We need a holder for the slide-out air filter under a bench instrument; 800 a year.

Datum: the fan's axis on the underside of the instrument's floor, z upward. The bench is 32 mm below. The filter is a foam pad, 64 x 64 x 10 mm, in a flat frame 76 mm wide and 6 mm thick. The user slides it in by hand toward -y, without tools. When home, the pad must be centred on the fan's axis with its top against the floor, and the frame's flat nose, 60 mm wide, is at y = -50. The frame's handle starts beyond y = 50.

M3 nuts are fixed in the floor at x = ±51, y = ±41. Air is drawn up through the pad from below. Allow for a 20 N push against the end of travel. The air is that of a laboratory, with the odd drip of glycol.

The holder has to guide the frame, stop it under the fan and block as little air as possible. A hat-shaped channel does all three, laser cut and bent from 1 mm aluminium 5052, which stands glycol drips unpainted.

The side walls are 77 mm apart, so the 76 mm frame has 0.5 mm each side above the bends. The channel's floor lies 10 mm below the instrument's, which holds the 10 mm pad against the inlet. Flanges 19 mm wide turn outward to the four screws, in 4 mm holes that allow for bending error.

A 40 mm wide tab bent up at the far end stops the nose at y = -50. A 20 N push at the frame's top edge, 6.5 mm above the sheet's middle, gives 130 N mm on a section of 40 x 1² / 6 = 6.7 mm³, or 20 MPa.

The frame's designer is asked for a 1 mm chamfer on its lower edges, along both sides and round the nose, before the frame is made. The bends have an inside radius of 1 mm, so the flat floor is only 75 mm wide and a 76 mm frame with square lower edges would ride on the bends. Its nose would also meet the tab's bend up to 1 mm short of y = -50. With the chamfer, the frame's underside is 74 mm wide and lies flat between the bends, and the nose reaches the tab's face at y = -50.

Four 27 mm square windows open the floor under the pad. The 3 mm webs between them keep the foam from sagging.

The model, in OpenSCAD:

```openscad
// Filter holder.

$fn = 96;
eps = 0.01;

LOOSE_3 = 4;  // M3 screw holes that lie across bends or meet a casting

function pair(half) = [-half, half];
function grid(xs, ys) = [for (x = xs, y = ys) [x, y]];

THIN = 1;
FILTER_POCKET = 10;
FILTER_SCREWS = grid(pair(51), pair(41));
DRAWER_HALF = 38;
DRAWER_END = 50;

half = DRAWER_HALF + 0.5 + THIN;
t = THIN;  // also the bends' inside radius, for which the frame needs a 1 mm chamfer underneath
floor_z = [-FILTER_POCKET - THIN, -FILTER_POCKET];

module block(xs, ys, zs) {
    translate([xs[0], ys[0], zs[0]])
        cube([xs[1] - xs[0], ys[1] - ys[0], zs[1] - zs[0]]);
}

module rods(places, d, zs) {
    for (p = places)
        translate([p[0], p[1], zs[0]])
            cylinder(d = d, h = zs[1] - zs[0]);
}

module pads(places, size, zs, r) {
    for (p = places)
        translate([p[0], p[1], zs[0]])
            linear_extrude(zs[1] - zs[0])
                offset(r)
                    square([size[0] - 2 * r, size[1] - 2 * r], center = true);
}

// A square bend and its leg, inward along x and up along y;
// the origin is the middle of the line in which the outer faces would meet.
module flange(length, height, t, r) {
    linear_extrude(length, center = true) {
        intersection() {
            translate([r + t, r + t])
                difference() {
                    circle(r + t);
                    circle(r);
                }
            square(r + t);
        }
        translate([0, r + t])
            square([t, height - r - t]);
    }
}

difference() {
    union() {
        block(pair(half - 2 * t), [4 - DRAWER_END, DRAWER_END], floor_z);
        block(pair(20), [t - DRAWER_END, 0], floor_z);

        // end stop
        translate([0, -DRAWER_END - t, floor_z[0]])
            rotate([90, 0, 90])
                flange(40, FILTER_POCKET - t, t, t);

        // side walls and their outward rims
        for (m = [0, 1])
            mirror([m, 0, 0]) {
                translate([half, 2, floor_z[0]])
                    rotate([90, 0, 180])
                        flange(2 * DRAWER_END - 4, FILTER_POCKET - t, t, t);
                translate([half - t, 2, 0])
                    rotate([90, 90, 0])
                        flange(2 * DRAWER_END - 4, 19, t, t);
            }
    }
    pads(grid(pair(15), pair(15)), [27, 27], floor_z + [-eps, eps], r = 2);
    rods(FILTER_SCREWS, LOOSE_3, [-t - eps, eps]);
}
```
